This is the wiping face of a square window cleaning robot, and also the seal of its vacuum chamber on the glass. Datum is the robot's centre, with the front at -x.

The housing is 231 mm square. Feet fill its four corners, from 94.5 mm outward in both x and y. The cloth should wipe to within 5 mm of a frame. In the middle it must leave free two track wells, which reach x = ±53 and y = ±71.3, and a switch and plug that reach x = 67.5. A nozzle bar, 9 x 168 mm, wets the cloth from x = -85.5.

Behind the cloth, and joined to it, lies a foam of the same outline. About 15 N presses the pad on wet glass, and the user washes it. 50,000 a year.

The cloth has to wipe, hold water and seal, which suits a 1.5 mm microfibre. One stroke of a steel-rule die cuts the outline and both openings.

It is 226 mm square, so it ends 2.5 mm inside the housing. The corner notches start at 93 mm, 1.5 mm clear of the feet. The central opening runs from x = -56 to 73 and is 160 mm wide. That frees the wells, the switch and the plug, and leaves sealing strips of 33 mm at the sides and 40 mm at the rear.

The nozzle slot is 11 x 178 mm, for 1 mm of room along the bar and 5 mm at its ends. The cloth is sewn to the foam 3.5 mm from the outer edge and from the central opening. There the stitches draw the pile in by 0.15 mm, and the thread, 0.25 mm high, presses 0.1 mm deeper into the cloth, so it ends level with the wiping face.

The model, in FreeCAD:

```python
"""Pad cloth."""

import FreeCAD as App
import Part
from FreeCAD import Vector

THREAD = (0.6, 0.25, 3)  # sewing thread: width, height, length of a stitch
NOTCH = 93.5
PAD_HALF = 113
PAD_LAYERS = (1.5, 1.5, 0.8, 0.5)  # cloth, foam, loops, hooks
PAD_OPENING = (-56, 73, 160)  # front, rear, width
PAD_HEM = 3.5
SLOT_X = -85.5
PAD_SLOT = (178, 11)


def polygon(points, radius):
    """A face with square corners, each rounded to the radius."""
    points = [Vector(x, y, 0) for x, y in points]
    corners = []
    for i, p in enumerate(points):
        u = (points[i - 1] - p).normalize()
        v = (points[(i + 1) % len(points)] - p).normalize()
        centre = p + (u + v) * radius
        middle = centre - (u + v).normalize() * radius
        corners.append((p + u * radius, middle, p + v * radius))
    edges = []
    for i, (start, middle, end) in enumerate(corners):
        edges.append(Part.LineSegment(corners[i - 1][2], start).toShape())
        edges.append(Part.Arc(start, middle, end).toShape())
    return Part.Face(Part.Wire(edges))


def rounded(length, width, radius, x=0):
    a, b = length / 2, width / 2
    return polygon([(x - a, -b), (x + a, -b), (x + a, b), (x - a, b)], radius)


def pad_outline(half=PAD_HALF, inset=0):
    edge, notch = half - inset, NOTCH - 0.5 - inset
    corner = [(edge, notch), (notch, notch), (notch, edge)]
    return polygon([(x * a, y * b) for x, y in ((1, 1), (-1, 1), (-1, -1), (1, -1)) for a, b in corner[:: x * y]], 3)


def pad_opening(grow=0):
    front, rear, width = PAD_OPENING
    return rounded(rear - front + 2 * grow, width + 2 * grow, 4 + grow, (front + rear) / 2)


def pad_plan(half=PAD_HALF):
    """The frame of the pad: notched for the feet, open for the chamber and the nozzle bar."""
    slot = rounded(PAD_SLOT[1], PAD_SLOT[0], 4, SLOT_X)
    return pad_outline(half).cut(pad_opening()).cut(slot)


def pad_seams(width):
    """Along the pad's outer edge, and round its opening."""
    near, far = PAD_HEM - width / 2, PAD_HEM + width / 2
    return pad_outline(inset=near).cut(pad_outline(inset=far)), pad_opening(far).cut(pad_opening(near))


cloth = pad_plan().extrude(Vector(0, 0, PAD_LAYERS[0]))
for seam in pad_seams(2 * THREAD[0]):  # the stitches draw the pile in
    cloth = cloth.cut(seam.extrude(Vector(0, 0, 0.15)))

result = cloth
Part.show(result)
```
